At the end of a robot's arm, this body tilts in a fork and holds the gears that turn the tool. Datum: the wrist centre, where tilt and tool axes cross at 90°.

1. Driven side: a gear output of 40 mm diameter, 21 mm off centre, with seven M4 threads and a 4 mm pin on a 26 mm circle. The gear's fixed case starts 23 mm off centre. A 5 x 10 x 3 mm bearing for its shaft sits from 18 to 21 mm.
2. Other side: a trunnion with a 34 mm pilot seats 23 mm off centre, with M4 screws on a 44 mm circle.
3. Tool side: a gear case seats 63 mm ahead (six M3 on 49 mm), and a shroud round it (four M3 on 67 mm). The input shaft runs in a 28 x 7 mm bearing from 22.5 mm, free to slide, and a 32 x 9 mm one from 50 mm.
4. Two 25.4 mm mitre gears mesh at the centre, in grease.
5. The fork is 80 mm wide, and 50 mm between its bosses, which reach 43 mm radius.
6. Peak tilt torque 37 N m. 300 a year.

The body hangs at the end of the arm, so it is aluminium: an A356 sand casting, with all seats bored from the two crossing axes.

A disc of 84 mm diameter fits between the fork's bosses. Its driven face lies 22.4 mm off centre, 0.6 mm clear of the fixed gear case. A shallow 40 mm recess takes the gear's output. Seven screws at 13 mm radius carry 37 N m with 407 N each, and the pin backs them up.

From the other side a 34 mm bore makes the gear room and leaves a 4 mm web under the screws. From the front a 28 mm bore meets it. The 25.4 mm mitre gear passes through that bore, so the input shaft goes in fully built. The front bearing sits against a step at 50 mm and locates the shaft.

The collar in front is 87 mm round for the outer screws, with flats 75 mm apart to clear the fork. A plugged M6 port at the back lets grease in.

CAD program (CadQuery, mm):

```python
"""Wrist body."""

import math
import cadquery as cq

DRAFT = 1.2
LEAD = 0.5
SNUG = 0.01
PITCH = {3: 0.5, 4: 0.7, 6: 1}
TAP_DRILL = {3: 2.5, 4: 3.3, 6: 5}
CLEARANCE = {4: 4.5}
MARK = 4  # width of the zero marks: at each joint's zero a gauge of this thickness enters a notch in both links
DRILL_POINT = 140  # carbide


def spin(places, profile):
    """Revolves (diameter, height) corners about the normal of a workplane, at each of its points."""
    half = [(d / 2, h) for d, h in profile]
    tool = cq.Workplane("XZ").polyline(half).close().revolve(360, (0, 0, 0), (0, 1, 0)).val()
    return places.eachpoint(lambda loc: tool.moved(loc), True)


def tapped(places, m, depth):
    drill, full = TAP_DRILL[m], depth + 2.5 * PITCH[m]
    point = drill / 2 / math.tan(math.radians(DRILL_POINT / 2))
    return spin(places, [(0, 0), (m, 0), (m, -depth), (drill, -depth), (drill, -full), (0, -full - point)])


J5_DOWEL, J5_OUTPUT_SCREW = 4, 4  # a diamond pin and seven screws
J5_OUTPUT, J5_OUTPUT_CIRCLE = 40, 26
J6_CASE_CIRCLE = 49
WRIST_HALF, J5_OUTPUT_Y, J5_GAP = 23, -21, 0.6  # J5_GAP: between the wrist body and the case of the J5 gear
J5_MARK_Z = 14
B6902 = (15, 28, 7)
B6002 = (15, 32, 9)
COLLAR_X = 63
J6_BEARING_X = 50
TIP_BEARING = (5, 10, 3)
GEAR_ROOM, TRUNNION_CIRCLE = 34, 44
WRIST_HUB, COLLAR, COLLAR_FLATS, COLLAR_BACK, COLLAR_HOLE_ANGLE = 84, 87, 75, 47, 55
NOSE_SCREW, NOSE_CIRCLE = 3, 67

near_side = cq.Workplane("XZ", origin=(0, J5_GAP - WRIST_HALF, 0))
far_side = cq.Workplane("ZX", origin=(0, WRIST_HALF, 0))
output_face = cq.Workplane("XZ", origin=(0, J5_OUTPUT_Y, 0))
collar_face = cq.Workplane(cq.Plane((-COLLAR_X, 0, 0), (0, -1, 0), (-1, 0, 0)))
port_face = cq.Workplane("YZ", origin=(WRIST_HUB / 2, 0, 0))

# collar
body = (
    cq.Workplane("XY")
    .polyline([
        (3 - COLLAR_BACK, 0),
        (3 - COLLAR_BACK, 18),
        (-COLLAR_BACK - 4, COLLAR / 2),
        (-COLLAR_X, COLLAR / 2),
        (-COLLAR_X, 0),
    ])
    .close()
    .revolve(360, (0, 0, 0), (1, 0, 0))
    .edges("%CIRCLE").edges("<<X[1]").fillet(3)
    .intersect(cq.Workplane("XY").box(2 * COLLAR_X + 2, COLLAR_FLATS, COLLAR + 2))
)

# neck and hub, drafted from the parting plane y = 0
for way in (1, -1):
    neck = (
        cq.Workplane("XZ")
        .center(-COLLAR_BACK / 2 - 4, 0)
        .rect(COLLAR_BACK + 8, WRIST_HUB - 10)
        .extrude(way * (WRIST_HALF - 2), taper=DRAFT)
    )
    body = body.union(neck)
for way in (1, -1):
    hub = cq.Workplane("XZ").circle(WRIST_HUB / 2).extrude(way * (WRIST_HALF - 1), taper=DRAFT)
    body = body.union(hub)
for side in (near_side, far_side):
    body = body.union(side.workplane(offset=-2).circle((WRIST_HUB - 14) / 2).extrude(2, taper=4))

# gear room
room_depth = WRIST_HALF - J5_OUTPUT_Y - 4
body = body.cut(spin(far_side, [
    (0, 0),
    (GEAR_ROOM + 2 * LEAD, 0),
    (GEAR_ROOM, -LEAD),
    (GEAR_ROOM, -room_depth),
    (0, -room_depth),
]))

# recess for the J5 output, with the seat and lip of the tip bearing
recess = WRIST_HALF - J5_GAP + J5_OUTPUT_Y
tip_seat = TIP_BEARING[1] - SNUG
body = body.cut(spin(near_side, [
    (0, 0),
    (J5_OUTPUT + 0.6, 0),
    (J5_OUTPUT, -0.3),
    (J5_OUTPUT, -recess),
    (tip_seat, -recess),
    (tip_seat, -recess - TIP_BEARING[2]),
    (8.5, -recess - TIP_BEARING[2]),
    (8.5, -recess - 4.5),
    (0, -recess - 4.5),
]))
body = body.cut(
    output_face.polarArray(J5_OUTPUT_CIRCLE / 2, 45, 270, 7).circle(CLEARANCE[J5_OUTPUT_SCREW] / 2).extrude(-4.5)
)
body = body.cut(output_face.pushPoints([(J5_OUTPUT_CIRCLE / 2, 0)]).circle(J5_DOWEL / 2).extrude(-4.5))

# trunnion
body = body.cut(tapped(far_side.polarArray(TRUNNION_CIRCLE / 2, 45, 360, 4), 4, 9))

# zero mark on the collar
body = body.cut(
    cq.Workplane("XZ", origin=(-COLLAR_BACK - 12, -COLLAR_FLATS / 2 - 1, J5_MARK_Z))
    .slot2D(14 + MARK, MARK)
    .extrude(-3)
)

# J6 bearings
shaft_bore = B6902[1] + SNUG  # the 6902 floats in it; the 6002 locates the shaft
step = COLLAR_X - J6_BEARING_X
body = body.cut(spin(collar_face, [
    (0, 0),
    (B6002[1] + 2 * LEAD, 0),
    (B6002[1], -LEAD),
    (B6002[1], -step),
    (shaft_bore + 2 * LEAD, -step),
    (shaft_bore, -step - LEAD),
    (shaft_bore, 9 - COLLAR_X),
    (0, 9 - COLLAR_X),
]))

# J6 case and nose
body = body.cut(tapped(collar_face.polarArray(J6_CASE_CIRCLE / 2, 0, 360, 6), 3, 8))
body = body.cut(tapped(collar_face.polarArray(NOSE_CIRCLE / 2, 45, 360, 4), NOSE_SCREW, 9))

# grease for the mitre gears and the J6 gear
body = body.cut(tapped(port_face, 6, 9))
body = body.cut(port_face.circle(2).extrude(-(WRIST_HUB - GEAR_ROOM) / 2 - 0.5))

# for a clip of the user's
angle = math.radians(COLLAR_HOLE_ANGLE)
clip_face = cq.Workplane(cq.Plane(
    (6 - COLLAR_X, -COLLAR / 2 * math.cos(angle), COLLAR / 2 * math.sin(angle)),
    (1, 0, 0),
    (0, -math.cos(angle), math.sin(angle)),
))
body = body.cut(tapped(clip_face, 4, 6))

result = body
```
